A helper walks behind the wearer of an exoskeleton and needs something to hold, on the left and on the right of the back frame.

Requirements:
- Stands on the rear face of a plate 4.76 mm thick, over two 6.6 mm holes, one 116 mm above the other. M6 × 16 screws come through from the front.
- Takes 550 N straight rearward when the wearer falls forward.
- The side of a control box stands 26 mm inward of the holes' line.
- Two cable glands stick out from that box between the holes' heights, up to 47 mm from the plate. The handle must span them and still leave room for fingers.
- Bare hands, disinfectant, no sharp edges.
- 200 a year.

A bow bent from one 14 mm rod has no joints to fail and no edges to cut a hand. I choose 5052-H32 because it bends without cracking. The bends have a radius of 42 mm, three times the rod's diameter.

The grip's centre line stands 90 mm from the plate. Its inner side is then at 83 mm, which leaves 36 mm for fingers over the glands. Toward the box there are 19 mm.

As a beam on two supports, the worst view of it, the grip sees 550 N × 116 mm / 4 = 16 N m. A 14 mm rod has a section modulus of 269 mm³, so the stress is 59 MPa, well below what the alloy stands.

Both ends are tapped M6, 15 mm deep. The screws reach 11 mm into them and don't bottom.

The model, in OpenSCAD:

```openscad
/* Helper handle. Y runs up from the height of the hips, so the lower hole is at 208; Z runs rearward from the plate's rear face. */

$fn = 192;
eps = 0.01;

PITCH = 1; // M6
HANDLE_SPAN = [208, 324];
HANDLE_D = 14;
HANDLE_R = 42;
HANDLE_REACH = 90;

low = HANDLE_SPAN[0];
high = HANDLE_SPAN[1];

module bore(d, z0, z1, spots) {
    for (p = spots)
        translate([p[0], p[1], z0 - eps])
            cylinder(d = d, h = z1 - z0 + eps);
}

// Blind threads from z0 to z1, drilled three pitches deeper.
module tapped(size, z0, z1, spots) {
    bore(size, z0, z1, spots);
    bore(size - PITCH, z0, z1 + 3 * PITCH, spots);
}

// One leg and its bend, with y measured from the middle of the span.
module leg() {
    half = (high - low) / 2;
    translate([0, half, 0])
        cylinder(d = HANDLE_D, h = HANDLE_REACH - HANDLE_R + eps);
    translate([0, half - HANDLE_R, HANDLE_REACH - HANDLE_R])
        rotate([90, 0, 90])
            rotate_extrude(angle = 90)
                translate([HANDLE_R, 0])
                    circle(d = HANDLE_D);
}

module bar() {
    translate([0, (low + high) / 2, 0]) {
        leg();
        mirror([0, 1, 0]) leg();
        translate([0, 0, HANDLE_REACH])
            rotate([90, 0, 0])
                cylinder(d = HANDLE_D, h = high - low - 2 * HANDLE_R + 2 * eps, center = true);
    }
}

difference() {
    bar();
    tapped(6, 0, 15, [[0, low], [0, high]]);
}
```
